- Travelling nut that moves one end of a gas spring, to balance different loads on an arm. Indoors, greased.
- Datum: axis of an M12 × 1.75 steel screw, at the lower bearing's top face. The upper bearing is 69 above.
- Spring eye: centre 20 ahead of the screw, to run from 4 to 51 up. It is 10 wide and 18 across, on an 8 × 26 pin.
- The bearings reach 11 ahead of the screw.
- Two 10 mm guide rods parallel to the screw, 3 behind it and 14 to each side, with lined bushes 12 outside and 20 long.
- Side walls 43.8 apart.
- The spring pushes backward with 2,600 N, up to 44° out of square to the screw.
- 400 a year.

The eye travels 47 mm between bearings 69 mm apart, so the nut can be 22 mm long. It needs its eye low: with the pin 7 mm under the nut's middle, the eye runs from 4 to 51 mm as asked. The fork hangs 5 mm below the nut, and starts 12 mm ahead of the screw, so it passes the lower bearing by 1 mm.

The rods take the side thrust, at 2,600 / (2 × 20 × 10) = 6.5 MPa on average in the bushes, and more at their ends, since the eye lies off their middle. The thread sees at most 2,600 × sin 44° = 1.8 kN. Phosphor bronze runs well on a greased steel screw, so the thread is cut straight into the body.

It is milled from bar, with thread and bush seats in one set-up to keep them parallel. The fork has a 10.4 mm slot and cheeks of 7.8 mm, which bear on the pin with 21 MPa. At 42.8 mm wide, the body clears each wall by 0.5 mm.

CAD program (build123d, mm):

```python
"""Anchor. The nut that carries the gas spring's eye; it slides in PTFE-lined bushes on two rods, which take the spring's thrust. The thread is greased.
Drawn from a point 20 ahead of the screw's axis, level with the nut's middle; x points ahead, z up along the screw."""

from build123d import *

Y = Vector(0, 1, 0)
Z = Vector(0, 0, 1)
SIDES = (1, -1)
block_half = 31.9
cheek_t = 10
slot_half = block_half - cheek_t
anchor_offset, anchor_half, anchor_drop = 20, 11, 7  # the eye lies that far ahead of the screw, and that far under the nut's middle
guide_spots = [(-3, s * 14) for s in SIDES]
guide_bush_d = 12


def facing(point, way, x=None):
    """The place at a point whose z axis points that way."""
    return Plane(Vector(point), x_dir=x, z_dir=way).location


def rounded(corners):
    """A polygon; a corner's third number is its radius."""
    with BuildSketch(mode=Mode.PRIVATE) as outline:
        Polygon(*[c[:2] for c in corners], align=None)
        for x, y, *radius in corners:
            if radius and radius[0]:
                fillet(outline.vertices().sort_by_distance((x, y, 0))[0], radius[0])
    return outline.sketch


def block(x0, x1, y0, y1, z0, z1, mode=Mode.ADD):
    with Locations(((x0 + x1) / 2, (y0 + y1) / 2, (z0 + z1) / 2)):
        Box(abs(x1 - x0), abs(y1 - y0), abs(z1 - z0), mode=mode)


def rod(d, start, way, length, mode=Mode.ADD):
    with Locations(facing(start, way)):
        Cylinder(d / 2, length, align=(Align.CENTER, Align.CENTER, Align.MIN), mode=mode)


def taper(d, start, way, depth, end_d=0):
    with Locations(facing(start, way)):
        Cone(d / 2, end_d / 2, depth, align=(Align.CENTER, Align.CENTER, Align.MIN), mode=Mode.SUBTRACT)


def hole(d, start, way, depth, lead=0):
    """A plain hole, with a lead-in chamfer or countersink of that depth."""
    rod(d, start, way, depth, Mode.SUBTRACT)
    if lead:
        taper(d + 2 * lead, start, way, lead, d)


def upright(sketch, z0, z1, mode=Mode.ADD, lean=0):
    """Extrudes a plan from z0 to z1, its walls leaning in by a draft."""
    with BuildPart(mode=Mode.PRIVATE) as prism:
        extrude(Plane.XY.offset(z0) * sketch, abs(z1 - z0), dir=(0, 0, z1 - z0))
        if lean:
            draft([f for f in prism.faces() if abs(f.normal_at().Z) < 0.5], Plane((0, 0, z0), z_dir=(0, 0, z1 - z0)), lean)
    add(prism.part, mode=mode)


half = [(-11.5, 5.2, 2.6), (10, 5.2), (10, 13, 2), (-14, 13, 4.2), (-14, slot_half - 0.5, 3), (-anchor_offset - 11, slot_half - 0.5, 3)]
with BuildPart() as anchor:
    upright(rounded(half + [(c[0], -c[1], *c[2:]) for c in half[::-1]]), -anchor_drop - 9, anchor_half)
    block(-anchor_offset - 11, -8, -slot_half, slot_half, -anchor_drop - 9, -anchor_half, Mode.SUBTRACT)
    hole(7.98, (0, 13, -anchor_drop), -Y, 26, 0.4)
    hole(12, (-anchor_offset, 0, anchor_half), -Z, 2 * anchor_half)
    for x, y in guide_spots:
        hole(guide_bush_d, (x - anchor_offset, y, anchor_half), -Z, 2 * anchor_half, 0.3)

result = anchor.part
```
